Inside a robot's elbow, the harness has to be held at two points: where the twist of the elbow joint ends, and where that of the forearm's roll begins.

Origin on the elbow axis, x forward, y across, z up, in mm.

- Seat: a rearward face at x −35 with M3 threads at y −27, z ±22.
- First point: an in-line connector, 16 wide, from x −46 to −22 and z −3 to 8, centred at y 20. Beside it lies an air union, 8 mm across and 26 long, at y 32, z 4. Both are tied at x −28.
- Second point: five leads in a band 12.6 wide, z −2.2 to 6.2, centred at y −9.2, tied at x −45.
- Ties are 2.5 wide. The leads pull with a few newtons.
- A motor lies below z −5, from y 10 to 35. The elbow's walls are at y 37.5 and z ±33.5.
- It must come out rearward for belt changes. 200 a year.

The two tie points lie on opposite sides of the seat and at different heights, so this is an awkward shape with almost no load. Sintered PA12 makes it in one piece, without a mould or bending tools.

A post, 10 mm wide and 6 mm thick, stands on the seat with an M3 screw near each end. Both screws go in from behind, so the bracket comes out the same way. From the post an arm 9 mm high reaches across to y 35, above the leads and clear of the motor.

Two tongues grow from the arm. The forward one has its underside at z 8, so connector and union hang against it, held by one tie. The rearward one has its underside at z 6.2, on top of the band of leads. Each tongue ends in a lip 1.5 mm high, which keeps the tie from slipping off.

CAD program (CadQuery, mm):

```python
"""Elbow bracket. A beam across the elbow's mouth. One tongue carries the forearm's connector, where the twist of the elbow joint ends; on the other that of the forearm's roll begins."""

import cadquery as cq

ELBOW_BOSS_R = 35
ELBOW_BRACKET_SCREWS = [(-27, -22), (-27, 22)]
LANE = 4.2
TIE_PLATE = 3
ELBOW_RUN_Z = 2
ELBOW_LEGS = (20, -9.2)
ELBOW_TIE_X = (-28, -45)
ELBOW_PLUG, AIR_UNION = ((-22, -35, -46), 16, (-3, 8)), (8, 26, 6.4)  # x of its halves' faces, width, z; diameter, length, neck
CLEARANCE = {2.5: 2.9, 3: 3.4, 4: 4.5, 5: 5.5, 8: 9}


def along(y0, y1, z0, z1, x0, x1):
    """Extrudes a rectangle in y and z from x0 to x1."""
    return cq.Workplane("YZ", origin=(x0, (y0 + y1) / 2, (z0 + z1) / 2)).rect(y1 - y0, z1 - z0).extrude(x1 - x0)


AIR_UNION_AT = (ELBOW_LEGS[0] + (ELBOW_PLUG[1] + AIR_UNION[0]) / 2, ELBOW_PLUG[2][1] - AIR_UNION[0] / 2)
ELBOW_TONGUES = [(ELBOW_LEGS[0] - ELBOW_PLUG[1] / 2, AIR_UNION_AT[0] + AIR_UNION[2] / 2, ELBOW_PLUG[2][1], ELBOW_PLUG[2][1] + TIE_PLATE),
                 (ELBOW_LEGS[1] - 1.5 * LANE, ELBOW_LEGS[1] + 1.5 * LANE, ELBOW_RUN_Z + LANE, ELBOW_PLUG[2][1] + TIE_PLATE)]

rear, front, ((y, z), _), (_, end, low, _) = -ELBOW_BOSS_R - 6, -ELBOW_BOSS_R, ELBOW_BRACKET_SCREWS, ELBOW_TONGUES[0]

bracket = along(y - 5, y + 5, z - 5, 5 - z, rear, front).edges("|X").fillet(3)
bracket = bracket.union(along(y, end, low, low + 9, rear, front))
for (y0, y1, z0, z1), x, s in zip(ELBOW_TONGUES, ELBOW_TIE_X, (1, -1)):
    bracket = bracket.union(along(y0, y1, z0, z1, (rear + front) / 2, x + 2 * s))
    bracket = bracket.union(along(y0, y1, z0, z1 + 1.5, x + 2 * s, x + 4 * s))

screws = (
    cq.Workplane("YZ", origin=(rear, 0, 0))
    .pushPoints(ELBOW_BRACKET_SCREWS)
    .circle(CLEARANCE[3] / 2)
    .extrude(front - rear)
)

result = bracket.cut(screws)
```
